This small gear takes a servo motor's rotation to its position encoder at a quarter of the speed.

- Datum: the end of the shaft's thread, where a plain stub of 5.98 mm begins. The stub is 20.5 mm long, with a flat 0.5 mm deep from 3 to 9 mm.
- Mating wheel: 80 teeth, module 0.5, 20° pressure angle, on a parallel axis 25 mm away. It is split into two sprung plates that together lie from 15.5 to 20.35 mm.
- The springs keep about 5 N on the teeth, on both flanks.
- A fixed wall from 1.5 to 4.5 mm has a 16 mm hole round the shaft; purge air must escape through it.
- Speed 3,000 rpm for 10,000 hours, in grease that catches fine dust.
- No slip on the shaft: it would falsify the position.
- 400 a year.

A quarter of the speed from 80 teeth means 20 teeth, 10 mm at the pitch circle and 11 mm outside. The force is tiny, but in 10,000 hours each tooth meshes 1.8 thousand million times in dusty grease. Wear decides, so the steel is 16MnCr5 with case-hardened teeth, and the 6 mm bore is ground last to run true.

The teeth are 6 mm wide, from 15 to 21 mm, and overlap the wheel by about 0.5 mm at each end. In front of them a neck of 8.6 mm, just under the 8.75 mm root, lets the hob run out. A common 25 mm hob needs 7 mm before the 13 mm hub, but the neck has 6 mm, and the hob would cut into a square edge. The hub's edge therefore has a chamfer of 1.2 mm, which starts 7.2 mm from the teeth and clears the hob by 0.2 mm.

Only 1.4 mm of wall lies between root and bore, too little for a thread. The M3 set screw therefore sits in a hub at the other end, 13 mm across and 7 mm long, where it bears on the shaft's flat. In the 16 mm hole that hub leaves a 1.5 mm ring for the air.

The model, in FreeCAD:

```python
"""Pinion. Its axis is z, with the teeth at the upper end; z = 0 is the hub's end face, 2 mm along the stub from the brief's datum."""

import FreeCAD as App
import Part
from FreeCAD import Vector
from math import acos, cos, degrees, pi, radians, sin, tan

STUB_D = 6
MODULE = 0.5
PINION_TEETH = 20
BACKLASH = 0.05
PINION_L = 19
PINION_FACE = 6
PINION_NECK = 8.6
PINION_HUB_D, PINION_HUB_L, PINION_SCREW_Z = 13, 7, 4
HOB_EASE = 1.2  # on the hub's edge: a 25 mm hob needs 7 mm to run out, and the neck has 6


def polar(radius, angle):
    return Vector(radius * cos(radians(angle)), radius * sin(radians(angle)), 0)


def section(turned):
    """The half section of a turned outline; a corner's third number is a chamfer."""
    corners = [Vector(d / 2, 0, z) for d, z, *ease in turned]
    points = []
    for i, (d, z, *ease) in enumerate(turned):
        corner = corners[i]
        if ease:
            for other in (corners[i - 1], corners[(i + 1) % len(corners)]):
                points.append(corner + (other - corner).normalize() * ease[0])
        else:
            points.append(corner)
    return Part.Face(Part.makePolygon(points + points[:1]))


def toothed(module, teeth, backlash):
    """Involute teeth of 20 degrees, the first on +x."""
    pitch = module * teeth / 2
    base, tip, root = pitch * cos(radians(20)), pitch + module, pitch - 1.25 * module
    start = max(base, root)

    def half(radius):
        involute = [tan(a) - a for a in (radians(20), acos(base / max(radius, base)))]
        return degrees((pi * module / 2 - backlash) / (2 * pitch) + involute[0] - involute[1])

    edges, step, flank = [], 360 / teeth, (start, (start + tip) / 2, tip)
    for k in range(teeth):
        for side in (-1, 1):
            edges.append(Part.Arc(*[polar(r, k * step + side * half(r)) for r in flank]).toShape())
            if start > root:
                edges.append(Part.LineSegment(*[polar(r, k * step + side * half(r)) for r in (root, start)]).toShape())
        edges.append(Part.Arc(*[polar(tip, k * step + s * half(tip)) for s in (-1, 0, 1)]).toShape())
        edges.append(Part.Arc(*[polar(root, k * step + a) for a in (half(root), step / 2, step - half(root))]).toShape())
    return Part.Face(Part.Wire(Part.sortEdges(edges)[0]))


PINION_D = MODULE * (PINION_TEETH + 2)
PINION_OUTSIDE = [(PINION_HUB_D, 0, 0.3), (PINION_HUB_D, PINION_HUB_L, HOB_EASE), (PINION_NECK, PINION_HUB_L), (PINION_NECK, PINION_L - PINION_FACE),
                  (PINION_D, PINION_L - PINION_FACE), (PINION_D, PINION_L, 0.3)]


def tooth_gaps(teeth, z, length):
    room = Part.makeCylinder(MODULE * (teeth + 6) / 2, length, Vector(0, 0, z))
    gear = toothed(MODULE, teeth, BACKLASH).extrude(Vector(0, 0, length))
    return room.cut(gear.translated(Vector(0, 0, z)))


pinion = section([(STUB_D, 0, 0.3), *PINION_OUTSIDE, (STUB_D, PINION_L)]).revolve(Vector(0, 0, 0), Vector(0, 0, 1), 360)
# the seam lies in a tooth gap, away from the screw
pinion.rotate(Vector(0, 0, 0), Vector(0, 0, 1), 180 + 180 / PINION_TEETH)
pinion = pinion.cut(tooth_gaps(PINION_TEETH, PINION_L - PINION_FACE, PINION_FACE))
pinion = pinion.cut(Part.makeCylinder(3 / 2, PINION_HUB_D, Vector(0, 0, PINION_SCREW_Z), Vector(1, 0, 0)))

result = pinion
Part.show(result)
```
